Three of these make most of the lower deck of an underwater vehicle, at 120 a year. They should be interchangeable. Datum: the middle of the underside.

- Side frames close both ends at ±275 mm. Two M6 screws enter each end at height 14, 15 mm either side of the middle, and reach 40 mm in.
- Cable trays lie on top, each on an M6 screw at ±192.
- A junction box's cradle sits on two of the members, on an M6 screw from above at +108.
- On the rear one, M8 bolts come up at ±230 from a skid, tightened to 15 N m. Its lugs lie flat against the underside, from 215 to 255 out and 20 mm either side of the middle. A tow post stands on its middle, on four M6 screws from below at ±15 both ways.

The tow post's foot can push 1,100 N aft. A 14 kg payload may bear on any member. The screws must hold through years of removal, and the deck's weight in water costs foam.

One drilling pattern serves all three places; the holes a member doesn't need stay empty. The stock is 50 x 28 mm polypropylene bar, sawn to 550 mm and drilled in a jig. It floats.

The tow load decides the width. Half of 1,100 N over 260 mm is 143 N m at the post's screw holes, which gives 17 MPa across the 50 mm, a little over half of yield. The payload adds about 4 MPa in the other direction.

Threads in the plastic's ends would wear out, so each end screw pulls on a 10 x 20 mm steel cross dowel, 30 mm in. The dowels drop into blind holes from above, 24 mm deep, and stand on the floor level with their screws. A 3 mm hole under each one drains it and lets a pin push the dowel out. On the rear member the skid's lugs cover these holes, so water stays round its dowels until the skid is off; rinse them then.

The skid's bolts get 14 mm holes for steel sleeves, which take the 15 N m. Trays and cradle are light, so their M6 threads are cut in the bar.

CAD program (FreeCAD, mm):

```python
"""Cross member."""

import FreeCAD as App
import Part
from FreeCAD import Vector

SIDES = (1, -1)
UP = Vector(0, 0, 1)
DOWN = Vector(0, 0, -1)
CLEAR = {3: 3.4, 4: 4.5, 5: 5.5, 6: 6.6, 8: 9}  # ISO 273 medium
LIMITER_HOLE = {6: 10.2, 8: 14}  # a stainless sleeve through plastic takes the bolt's preload: 6 N m on M6, 15 N m on M8
SKID_BOLT_X = 230
WIDTH = 600
FRAME_T = 25
INSIDE = WIDTH / 2 - FRAME_T
MEMBER_W = 50
MEMBER_H = 28
MEMBER_SCREW = 15
DOWEL_D, DOWEL_L, DOWEL_IN = 10, 20, 30  # cross dowel M6, and its distance from the end of a member
TRAY_X = 192
BOX_AT = (108, 150)


def corners_of(width, height):
    return [(a * width / 2, b * height / 2) for a in SIDES for b in SIDES]


def drill(shape, holes):
    """Cuts the holes. A blind hole has the drill's point under it."""
    for at, along, d, depth, blind in holes:
        shape = shape.cut(Part.makeCylinder(d / 2, depth, at, along))
        if blind:
            shape = shape.cut(Part.makeCone(d / 2, 0, 0.6 * d / 2, at + along * depth, along))
    return shape


# Each hole: at, along, diameter, depth, blind
MEMBER_DOWELS = corners_of(2 * (INSIDE - DOWEL_IN), 2 * MEMBER_SCREW)
CROSS_MEMBER_HOLES = [(Vector(*p, MEMBER_H), DOWN, DOWEL_D + 0.2, (MEMBER_H + DOWEL_L) / 2, True) for p in MEMBER_DOWELS]  # a dowel stands on the floor, level with its screw
CROSS_MEMBER_HOLES += [(Vector(*p, 0), UP, 3, (MEMBER_H - DOWEL_L) / 2, False) for p in MEMBER_DOWELS]  # drains it, and takes a pin to push the dowel out
CROSS_MEMBER_HOLES += [(Vector(s * SKID_BOLT_X, 0, MEMBER_H), DOWN, LIMITER_HOLE[8], MEMBER_H, False) for s in SIDES]
CROSS_MEMBER_HOLES += [(Vector(s * x, 0, MEMBER_H), DOWN, 6, MEMBER_H, False) for s in SIDES for x in (TRAY_X, BOX_AT[0])]
POST_SCREWS = corners_of(2 * MEMBER_SCREW, 2 * MEMBER_SCREW)
CROSS_MEMBER_HOLES += [(Vector(*p, MEMBER_H), DOWN, CLEAR[6], MEMBER_H, False) for p in POST_SCREWS]
CROSS_MEMBER_HOLES += [(Vector(s * INSIDE, k * MEMBER_SCREW, MEMBER_H / 2), Vector(-s, 0, 0), 7, DOWEL_IN + 15, True) for s in SIDES for k in SIDES]

member = Part.makeBox(2 * INSIDE, MEMBER_W, MEMBER_H, Vector(-INSIDE, -MEMBER_W / 2, 0))
member = drill(member, CROSS_MEMBER_HOLES)

result = member
Part.show(result)
```
